- Lower front panel of a round white robot, from 53 to 468 mm above the floor. 60 a year.
- It continues the side panels' surface: radius 275 mm at 170 high, narrowing along a 1,700 mm arc to 251 at 454, with a hem that rolls inwards below 71.
- Side panels begin at x = ±184 from the body's middle.
- Upper panels, 3 mm thick, start at 455 and overlap it.
- Three sensor holders need 25 mm holes, 57 mm apart, 250 high.
- Four charging studs press in with 10.08 mm knurled shanks, at x = ±35, 101 and 154 high. A dock pushes on them.
- A castor passes under the middle of the hem when the robot reverses; keep the edge at 57 or higher there.
- Knocks from shoes, wiped with household cleaners.

A smooth shell 415 mm high, at 60 a year, suits vacuum forming. ABS takes the knocks, and its white goes right through. The sheet is 4 mm, because forming stretches it to about the 3 mm drawn.

The panel is shallow: at any height its side edges lie only 70 to 85 mm behind its front. Both the sides and the rolled hem slope away from the pull, so it leaves the tool freely. The hem also stiffens the lower edge.

At about 454 mm the wall steps in by 3.6 mm. The upper panels slide over this lip with 0.6 mm to spare, and their outsides run flush. The panel is 367.5 mm wide, so that half of each 0.5 mm seam is its own.

Holes are drilled after forming, square to the surface. The studs get 10 mm, slightly under their knurl, so that they grip. Under the middle, the hem is routed in an arc that rises from 53 to 57 mm for the castor.

The part in build123d (millimetres):

```python
"""Front skirt."""

import math
from functools import cache
from build123d import *

WALL = 3
SEAM = 0.5
BELLY_R, BELLY_Z, BELLY_ARC, CHEST_ARC = 275, 170, 1700, 2110
SKIRT_Z, ROLL_Z, ROLL_R = 53, 71, 22
RELIEF_R, RELIEF_TOP = 200, 57  # under its roll the front hem is cut back, 7 clear of the castor in reverse
WAIST_Z = 454
LAP_TOP, LAP_STEP = 468, 3.6  # the lower tier's lip inside the upper
SKIRT_SEAM_X = 184
PORT_Z = 250
PORT_PITCH = 57
PORT_HOLE_D = 25
STUD_X = 35
STUD_ZS = (101, 154)
STUD_SHANK_D = 10
X, Y, Z = Vector(1, 0, 0), Vector(0, 1, 0), Vector(0, 0, 1)
UP, DOWN = (Align.CENTER, Align.CENTER, Align.MIN), (Align.CENTER, Align.CENTER, Align.MAX)
CUT, KEEP = Mode.SUBTRACT, Mode.INTERSECT


def at(x, y, z, way=Z, x_dir=None):
    return Location(Plane((x, y, z), x_dir=x_dir or (Y if abs(way.X) > 0.9 else X), z_dir=way))


def lean(z):
    """How far the body's wall leans in at height z, in radians."""
    return math.asin((min(z, WAIST_Z) - BELLY_Z) / BELLY_ARC + max(z - WAIST_Z, 0) / CHEST_ARC)


def egg(z, inset=0):
    """(radius, height) of the body's outside at z, or of the point that lies inset under it."""
    a, waist = lean(z), lean(min(z, WAIST_Z))
    r = BELLY_R - BELLY_ARC * (1 - math.cos(waist)) - CHEST_ARC * (math.cos(waist) - math.cos(a))
    return Vector(r - inset * math.cos(a), z - inset * math.sin(a))


def on_shell(x, z):
    """A frame on the body's front, its Z pointing out."""
    r = egg(z).X
    return Rot(0, 0, math.degrees(math.asin(x / r))) * at(0, -r, z, Vector(0, -math.cos(lean(z)), math.sin(lean(z))))


PORTS = [on_shell(i * PORT_PITCH, PORT_Z) for i in (-1, 0, 1)]
STUDS = [on_shell(x, z) * Rot(0, 0, 90) for z in STUD_ZS for x in (-STUD_X, STUD_X)]


def holes(places, d, depth, above=0):
    """Holes that go down from each frame."""
    with Locations(*places), Locations((0, 0, above)):
        Cylinder(d / 2, depth + above, align=DOWN, mode=CUT)


def flank(z0, z1, inset):
    return Spline([egg(z0 + (z1 - z0) * i / 6, inset) for i in range(7)], tangents=[(-math.sin(lean(z)), math.cos(lean(z))) for z in (z0, z1)])


def spun(sketch):
    """A body of revolution with its own seam at the back."""
    return Solid.revolve(sketch.face().rotate(Axis.Z, 90), 360, Axis.Z)


@cache
def lower_body(inset):
    """The lower tier as a solid, from the rolled hem to the lap; its ends run out as cones."""
    with BuildSketch(Plane.XZ) as outline:
        with BuildLine():
            belly = flank(ROLL_Z, WAIST_Z - 4.5 - 0.3 * inset, inset)
            hem = JernArc(belly @ 0, -(belly % 0), ROLL_R - inset, -55)
            tail = PolarLine(hem @ 1, 15, direction=hem % 1) @ 1
            lip = egg(LAP_TOP + 8, inset + LAP_STEP)
            Polyline(belly @ 1, egg(WAIST_Z + 1.5 - 0.3 * inset, inset + LAP_STEP), lip, (0, lip.Y + 50), (0, tail.Y - 50), tail)
        make_face()
    return spun(outline.sketch)


@cache
def skirt_blank():
    with BuildPart() as blank:
        with Locations((0, -200, SKIRT_Z)):
            Box(2 * SKIRT_SEAM_X - SEAM, 300, LAP_TOP - SKIRT_Z, align=UP)
        add(lower_body(0), mode=KEEP)
        add(lower_body(WALL), mode=CUT)
    return blank.part


with BuildPart() as panel:
    add(skirt_blank())
    holes(PORTS, PORT_HOLE_D, 10, above=2)
    holes(STUDS, STUD_SHANK_D, 8, above=5)
    holes([at(0, 0, RELIEF_TOP - RELIEF_R, Y)], 2 * RELIEF_R, 300)

result = panel.part
```
